- Needed: the visible panel that closes the nose of a cart robot above its bumper. 100 a year.
- Heights are above the floor, depths behind the bumper's foremost point.
- It stands on the edge of a carrier plate at 113 mm. The plate's rounded front is 468 mm wide and starts 3 mm deep. Its widest line is 206 mm deep.
- A lidar scans level at 156 mm, over the panel. The nose panel above begins at 160 mm. Behind the panel's ends it comes down, 227 mm deep, with a 38 mm corner.
- Four floor sensors look out over it from 169 mm high. Two are 69 mm deep and 110 mm off centre, aimed 29 degrees outward and 22 degrees down. Two are 97 mm deep and 68 mm off centre, aimed 15 degrees outward and 11 degrees down.
- A black sensor insert, 131.5 mm wide, fills a central opening from 135 mm up, with 10 mm lower corners.
- A fixed shelf starts 52 mm deep, at 138 to 141 mm. It widens to 372 mm at 141 mm deep, with 20 mm corners there. The panel moves 6 mm toward it, and up to 4 mm to either side as it does so.
- Knocks at walking pace or less.

The lidar sets the top edge. I end the panel at 152 mm, 4 mm under the scan plane.

An upright wall of that height would stand in the way of the floor sensors' downward view. So the panel rises from the bumper's edge, then rolls inward by about 35 mm to its top. At the shelf's height it still keeps about 10 mm in front at the tightest place, enough for the 6 mm of travel. At the shelf's side corners it keeps about 7 mm. Pushed 6 mm back and 4 mm sideways at once, it clears them by about 1 mm.

It is vacuum formed from 4 mm ABS sheet, which thins to about 3 mm as it is drawn, and painted. The inward lean serves as draft, since the shell lifts straight off its tool. At 100 a year that tool is cheap. A cracked panel is cheap too, but it must be cut off the plate, and the insert glued into it is lost with it.

The foot is trimmed to 113.1 mm, with 0.1 mm for adhesive on the plate. It starts 2 mm deep and the plate 3 mm, so only 2 mm of its 3 mm edge is glued. That alone is too weak for knocks: 100 N on 100 mm of panel, 15 mm up, bends the joint with 15 N mm per mm, and 6 x 15 / 2² = 23 MPa is about all that the adhesive holds. So I also run a 3 mm fillet of adhesive along the inside of the foot. It widens the joint to 5 mm, and the stress falls to 4 MPa. It is laid from behind as the panel is set on the plate, before the bumper goes onto the cart. Like all the adhesive, it isn't drawn. The ends are rounded with a 38 mm radius. The central notch is routed 132 mm wide from 135 mm up, leaving 0.25 mm on each side of the insert.

CAD program (build123d, mm):

```python
"""Lip: the panel above the bumper. z is the height above the floor; x runs rearward, and the bumper's foremost point lies at x = -796."""

import functools
import math
from build123d import *

WALL = 3  # of the formed panel
BOND = 0.1  # thinnest glue line under the foot; the methacrylate adhesive fills up to 2
DRAFT = 3.5
BUMPER = (-796, -590, 237, 2.35)
BUMPER_Z = (68, 113)
BUMPER_END_X = -588
LIP_ROWS = [(100, 1), (113, 2), (121, 6), (128, 15), (132, 27), (138, 34), (154, 37), (170, 39)]
LIP_FOOT, LIP_TOP, LIP_END_R = BUMPER_Z[1] + BOND, 152, 38  # a 3 mm fillet of adhesive, not drawn, runs along the inside of the foot
WINDOW_W, WINDOW_Z, WINDOW_R = 132, 135, 10  # the dark window in the lip


def tan(degrees):
    return math.tan(math.radians(degrees))


def polar(r, degrees):
    return r * math.cos(math.radians(degrees)), r * math.sin(math.radians(degrees))


def rounded(points):
    """A face through corners (u, v) or (u, v, radius)."""
    face = Face(Wire.make_polygon([p[:2] for p in points]))
    for p in points:
        if len(p) > 2 and p[2]:
            face = face.fillet_2d(p[2], [min(face.vertices(), key=lambda v: math.dist((v.X, v.Y), p[:2]))])
    return face if face.normal_at().Z > 0 else -face


def across(face, y0=-300, y1=300):
    """A face given in (x, z), run through from y0 to y1."""
    return Solid.extrude(Plane.XZ.offset(-y0) * face, (0, y1 - y0, 0))


def along(face, x0, x1):
    """A face given in (y, z), run through from x0 to x1."""
    return Solid.extrude(Plane.YZ.offset(x0) * face, (x1 - x0, 0, 0))


def eased(rows, count):
    """Rows at even steps on smooth curves through the given ones."""
    steps = [math.hypot(b[0] - a[0], max(abs(v - u) for u, v in zip(a[1:], b[1:]))) for a, b in zip(rows, rows[1:])]
    rates = [[(v - u) / h for u, v in zip(a, b)] for a, b, h in zip(rows, rows[1:], steps)]
    slopes = [rates[0], *([2 * p * q / (p + q) if p * q > 0 else 0 for p, q in zip(a, b)] for a, b in zip(rates, rates[1:])), rates[-1]]
    out = []
    for i in range(count):
        s, k = i * sum(steps) / (count - 1), 0
        while k < len(steps) - 1 and s > steps[k]:
            s, k = s - steps[k], k + 1
        t, h = s / steps[k], steps[k]
        out.append([(1 + 2 * t) * (1 - t) ** 2 * a + t * (1 - t) ** 2 * h * p + t * t * (3 - 2 * t) * b + t * t * (t - 1) * h * q
                    for a, b, p, q in zip(rows[k], rows[k + 1], slopes[k], slopes[k + 1])])
    return out


def full(degrees, n):
    """A point of the unit superellipse."""
    c, s = polar(1, degrees)
    r = (abs(c) ** n + abs(s) ** n) ** (-1 / n)
    return r * c, r * s


def bow(z, front, middle, half, n):
    """Plan section of the round front, with flanks that open to the rear by the draft."""
    arc = [(middle - (middle - front) * c, half * s) for c, s in (full(a, n) for a in range(-90, 91, 10))]
    flank = [middle + 36 * k for k in range(1, 5)]
    points = [*((x, -half) for x in flank[::-1]), *arc, *((x, half) for x in flank)]
    return [Vector(x, y * (1 + (x - middle) * tan(DRAFT) / half), z) for x, y in points]


def skin(rings, wall=0, closed=False, ruled=False):
    """The solid through rings of points; with a wall, the room inside it."""
    wires, count = [], len(rings[0])
    for i, ring in enumerate(rings):
        below, above, points = rings[max(i - 1, 0)], rings[min(i + 1, len(rings) - 1)], []
        for j, p in enumerate(ring):
            along = ring[(j + 1) % count] - ring[j - 1] if closed else ring[min(j + 1, count - 1)] - ring[max(j - 1, 0)]
            points.append(p + along.cross(above[j] - below[j]).normalized() * wall)
        if i in (0, len(rings) - 1):
            level = sum(p.Z for p in points) / count
            points = [Vector(p.X, p.Y, level) for p in points]
        curve = Edge.make_spline(points, periodic=closed, parameters=list(range(count + closed)))
        wires.append(Wire([curve] if closed else [curve, Edge.make_line(points[-1], points[0])]))
    return Solid.make_loft(wires, ruled)


def bumper_bow(z, inset):
    front, middle, half, n = BUMPER
    return bow(z, front + inset, middle, half - min(inset, 6 + 0.65 * inset), n)


@functools.cache
def lip_body(wall=0):
    return skin([bumper_bow(*row) for row in eased(LIP_ROWS, 18)], wall)


def bumper_end(low, high, r_low, r_high):
    """Side view that rounds off the lip's ends."""
    return rounded([(-850, low), (BUMPER_END_X, low, r_low), (BUMPER_END_X, high, r_high), (-850, high)])


def window_prism(gap=0, play=0):
    half, low = WINDOW_W / 2 - play, WINDOW_Z + gap
    return along(rounded([(-half, low, WINDOW_R - gap), (half, low, WINDOW_R - gap), (half, LIP_TOP + 2), (-half, LIP_TOP + 2)]), -820, -720)


with BuildPart() as lip:
    add(lip_body())
    add(across(bumper_end(LIP_FOOT, LIP_TOP, 0, LIP_END_R)), mode=Mode.INTERSECT)
    add(lip_body(WALL), mode=Mode.SUBTRACT)
    add(window_prism(), mode=Mode.SUBTRACT)

result = lip.part
```
